Each hydraulic leg of a motion platform ends in a ball joint under the moving frame. The ball and its shank are one part, screwed to the piston rod.

All heights are from the ball's centre, toward the rod:

- Greased bronze bearing, 100 mm sphere. Its lip is 93.3 mm across at height 18.
- The housing's mouth is 106 mm wide up to height 26 and flares to 120 mm at height 33. Screw heads, 18 mm wide on a 170 mm circle, reach height 37.
- The stud must swing 45° every way without touching, and turn freely.
- Rod: 35 mm diameter, end face at height 115, M27 × 2 internal thread 38 mm deep.
- Load: 39 kN push, 27 kN pull, reversing.
- No boot; indoor dust.
- 60 a year.

The swing decides the neck. Tilted 48°, which is 3° more than asked, its axis passes 15.6 mm from the housing's rim, so the neck can be little thicker than the 28 mm chosen. A 6 mm radius joins it to the ball and just clears the bearing's lip.

Push gives 39,000/616 = 63 MPa in the neck. Ball friction at 0.1 adds 195 N m, or 90 MPa. Quenched and tempered 42CrMo4 of this thickness yields at 550 MPa or more, over three times the sum of about 154 MPa. Fatigue is still to be tested.

The stud is turned from bar. The ball is ground to 99.9 mm, then hard-chromed 0.02 mm thick against wear, which leaves room for grease. Beyond the neck, a cone widens to a 48 mm collar that starts at height 86, so that it passes over the screw heads. The collar seats on the rod and has 41 mm spanner flats. The M27 × 2 end is 36 mm long, with a relief at the shoulder. The ball has a flat on its far side.

CAD program (FreeCAD, mm):

```python
"""Ball stud. The origin is the ball's centre, and z runs toward the rod."""

from math import sqrt
import FreeCAD as App
import Part
from FreeCAD import Vector

BALL_D = 100
BALL_PLAY = 0.1
BALL_FLAT = 46
NECK_D, NECK_R, NECK_TO = 28, 6, 66
COLLAR_D, COLLAR_FROM, STUD_L, COLLAR_AF, FLATS_L = 48, 86, 115, 41, 18
END_THREAD = 27
END_L = 36
END_RELIEF_D = 24
END_RELIEF_L = 3.5
EDGE = 1  # chamfers


def on_ball(z, d=BALL_D):
    """The ball's diameter at that height."""
    return 2 * sqrt((d / 2) ** 2 - z * z)


def threaded_end(z):
    """M27x2 on a shoulder at that height, with its relief."""
    return [(END_RELIEF_D, z), (END_RELIEF_D, z + END_RELIEF_L), (END_THREAD, z + END_RELIEF_L + 1.5), (END_THREAD, z + END_L - 1.5), (END_THREAD - 3, z + END_L)]


STUD_BALL = BALL_D - BALL_PLAY
NECK_FROM = sqrt((STUD_BALL / 2 + NECK_R) ** 2 - (NECK_D / 2 + NECK_R) ** 2)
BLEND = STUD_BALL / 2 / (STUD_BALL / 2 + NECK_R)
BALL_TOP = ((NECK_D + 2 * NECK_R) * BLEND, NECK_FROM * BLEND)  # where the neck's radius leaves the ball
STUD_SHANK = [(NECK_D, NECK_FROM), (NECK_D, NECK_TO), (COLLAR_D, COLLAR_FROM), (COLLAR_D, STUD_L - EDGE), (COLLAR_D - 2 * EDGE, STUD_L), *threaded_end(STUD_L)]
FLATS_Z = COLLAR_FROM + 4

shank = [Vector(d / 2, 0, z) for d, z in STUD_SHANK]
rim = Vector(on_ball(BALL_FLAT, STUD_BALL) / 2, 0, -BALL_FLAT)
top = Vector(BALL_TOP[0] / 2, 0, BALL_TOP[1])
ball_arc = Part.Arc(rim, Vector(STUD_BALL / 2, 0, 0), top).toShape()

neck_centre = Vector(NECK_D / 2 + NECK_R, 0, NECK_FROM)
to_middle = (top + shank[0]) * 0.5 - neck_centre
neck_middle = neck_centre + to_middle * (NECK_R / to_middle.Length)
neck_arc = Part.Arc(top, neck_middle, shank[0]).toShape()

outline = Part.makePolygon([*shank, Vector(0, 0, STUD_L + END_L), Vector(0, 0, -BALL_FLAT), rim])
profile = Part.Face(Part.Wire([ball_arc, neck_arc, *outline.Edges]))
part = profile.revolve(Vector(0, 0, 0), Vector(0, 0, 1), 360)

for s in (-1, 1):
    y = s * (COLLAR_AF + COLLAR_D) / 2
    flat = Part.makeBox(COLLAR_D, COLLAR_D, FLATS_L, Vector(-COLLAR_D / 2, y - COLLAR_D / 2, FLATS_Z))
    flat = flat.makeFillet(EDGE, [e for e in flat.Edges if e.BoundBox.XLength > COLLAR_D / 2])
    part = part.cut(flat)

result = part
Part.show(result)
```
